Plugs travel and wait in stock with bare gold contacts. A cover keeps dust and fingers off them until use.

- Fits the plug's nose, a plated zinc body 13.55 wide and 8.55 high. With x backward from the stop face and z up from the underside, in mm, the nose ends at x −47.5.
- From x −41 forward the top slopes down to z 7.2. From x −44.5 forward the underside rises to z 0.8.
- The underside is open as far back as x −37.1; cover all of it.
- Stays on when the cable is shaken, and comes off and on by hand, many times.
- Must not scratch the plating.
- The nose should remain visible for inspection.
- 400,000 a year, from a mould without side cores.

Friction alone can hold a light cap if the material is elastic, so it is moulded in soft clear TPU, which doesn't scratch the nickel and lets the nose be seen. There is no snap edge to undercut the mould; the cap draws off along its length.

The inside follows the nose. At the mouth it has up to 0.05 mm of play a side, so it starts easily. Where the top's slope begins it is 0.15 mm a side too small, and this grows to about 0.3 mm under the chin. The TPU stretches over that and grips.

The wall is about 1 mm throughout, apart from the rounded edges. The mouth lies at x = −32.5, 4.6 mm behind the end of the opening. The outer corners are well rounded, so the cap doesn't catch when cables are packed together.

The part in FreeCAD (millimetres):

```python
"""Dust cap."""

import math

import FreeCAD as App
import Part
from FreeCAD import Vector

BODY_W, BODY_H, NOSE_X = 13.55, 8.55, -47.5  # SFP module, SFF-8432
PLAY = 0.1
SLOPE_X, NOSE_TOP = -41, 7.2
CAP_X, CAP_WALL, CAP_R, CAP_END_R, CAP_LIP, CAP_TAPER = -32.5, 1, 2.2, 1.8, 0.3, 0.45
CAP_GRIP = 0.15


def rounded_section(x, width, low, high, radius):
    """A rectangle with round corners, across X."""
    y, bottom, top = width / 2 - radius, low + radius, high - radius
    centres = [Vector(x, y, top), Vector(x, -y, top), Vector(x, -y, bottom), Vector(x, y, bottom)]
    arcs = []
    for i, centre in enumerate(centres):
        angles = [math.radians(90 * i + a) for a in (0, 45, 90)]
        arcs.append([centre + Vector(0, radius * math.cos(a), radius * math.sin(a)) for a in angles])
    edges = []
    for i, (start, middle, end) in enumerate(arcs):
        edges.append(Part.Arc(start, middle, end).toShape())
        edges.append(Part.LineSegment(end, arcs[(i + 1) % 4][0]).toShape())
    return Part.Wire(edges)


def cap_form(wall, radius):
    """The nose's shape grown by a wall: easy at the mouth, tight where the nose's slope begins."""
    rows = [(CAP_X, BODY_W + PLAY, 0, BODY_H + PLAY / 2), (SLOPE_X, BODY_W - 2 * CAP_GRIP, CAP_GRIP, BODY_H - CAP_GRIP),
            (NOSE_X - wall, BODY_W - CAP_TAPER, CAP_TAPER, NOSE_TOP)]
    sections = []
    for x, width, low, high in rows:
        sections.append(rounded_section(x, width + 2 * wall, low - wall, high + wall, radius))
    return Part.makeLoft(sections, True, True)


def edges_at(shape, x):
    """The edges that lie in the plane at x."""
    return [e for e in shape.Edges if all(abs(v.X - x) < 1e-4 for v in e.Vertexes)]


cap = cap_form(CAP_WALL, CAP_R)
cap = cap.makeFillet(CAP_END_R, edges_at(cap, NOSE_X - CAP_WALL))
cap = cap.makeFillet(CAP_LIP, edges_at(cap, CAP_X))
result = cap.cut(cap_form(0, 0.5))
Part.show(result)
```
